The outer skin of an ion source keeps its 2 MHz field in and carries the whole front end. Both sides are in vacuum. Heights start at the rear face of the back ring, which reaches to 12 mm; the front ring runs from 233 to 245 mm. Both are 406.4 mm across, with eight M5 radial threads each at heights 6 and 239 mm, every 45° from 22.5°. A cover's rear face is at 251 mm, and the chamber wall lies 11 mm behind zero. Inside, a cooled cylinder is 400 mm across; outside, 460 mm is free. Lifting pulls the front ring forward with 500 N. Trapped gas must get out. 40 a year.

At 2 MHz the field enters stainless steel only 0.3 mm deep, so a 1.5 sheet, five times that, shuts it in. Strength is no issue: 500 N over 1,925 mm² is 0.3 MPa.

At 40 a year I cut 304L sheet by laser, roll it to 410 outside and TIG weld one seam. The inside is 407, which slides over the 406.4 rings with 0.3 all round. The length of 256 covers both rings and stops 1 short of the cover.

Sixteen 5.5 holes match the M5 threads. Each screw takes about 63 N when the source is lifted. Four 5 mm vents at height 30 let out gas from the space round the cooled cylinder. The seam lies at 315°, midway between two screws and two vents, so no hole is pulled out of shape by the weld. The outside is polished.

The model, in OpenSCAD:

```openscad
// Shroud. z counts from its rear edge, 6 behind the back ring's rear face, where the brief's heights start.

$fn = 96;

CLEAR_5 = 5.5;  // clearance holes
STATIONS = 8;  // screws in each of the two rings
BETWEEN = 180 / STATIONS;
BODY_D = 410;
BODY_L = 260;
SHROUD_L = 256;
SHROUD_T = 1.5;
SEAM_ANGLE = 315;  // TIG seam
SEAM_GAP = 0.2;
SHROUD_VENTS = 4;
SHROUD_VENT_D = 5;
SHROUD_VENT_Z = 36;
COVER_T = 3;
BACK_Z = 6;
BACK_T = 12;
PLATE_RIM_T = 6;
FRAME_T = 12;
COVER_Z = BODY_L - COVER_T;
FRAME_Z = COVER_Z - PLATE_RIM_T - FRAME_T;
SHROUD_SCREW_ZS = [BACK_Z + BACK_T / 2, FRAME_Z + FRAME_T / 2];

eps = 0.1;

// Places on a cylinder, with their z pointing outward.
module radial(radius, z, count = STATIONS, start = BETWEEN) {
    for (i = [0 : count - 1])
        rotate([0, 0, start + 360 * i / count])
            translate([radius, 0, z])
                rotate([0, 90, 0])
                    children();
}

module rolled(diameter, thickness, length) {
    linear_extrude(height = length)
        difference() {
            circle(d = diameter, $fn = 360);
            circle(d = diameter - 2 * thickness, $fn = 360);
            rotate(SEAM_ANGLE)
                translate([diameter / 2, 0])
                    square([4 * thickness, SEAM_GAP], center = true);
        }
}

module hole(diameter, depth) {
    translate([0, 0, -depth])
        cylinder(d = diameter, h = depth + eps);
}

difference() {
    rolled(BODY_D, SHROUD_T, SHROUD_L);
    for (z = SHROUD_SCREW_ZS)
        radial(BODY_D / 2, z)
            hole(CLEAR_5, 2 * SHROUD_T);
    radial(BODY_D / 2, SHROUD_VENT_Z, SHROUD_VENTS, 0)
        hole(SHROUD_VENT_D, 2 * SHROUD_T);
}
```
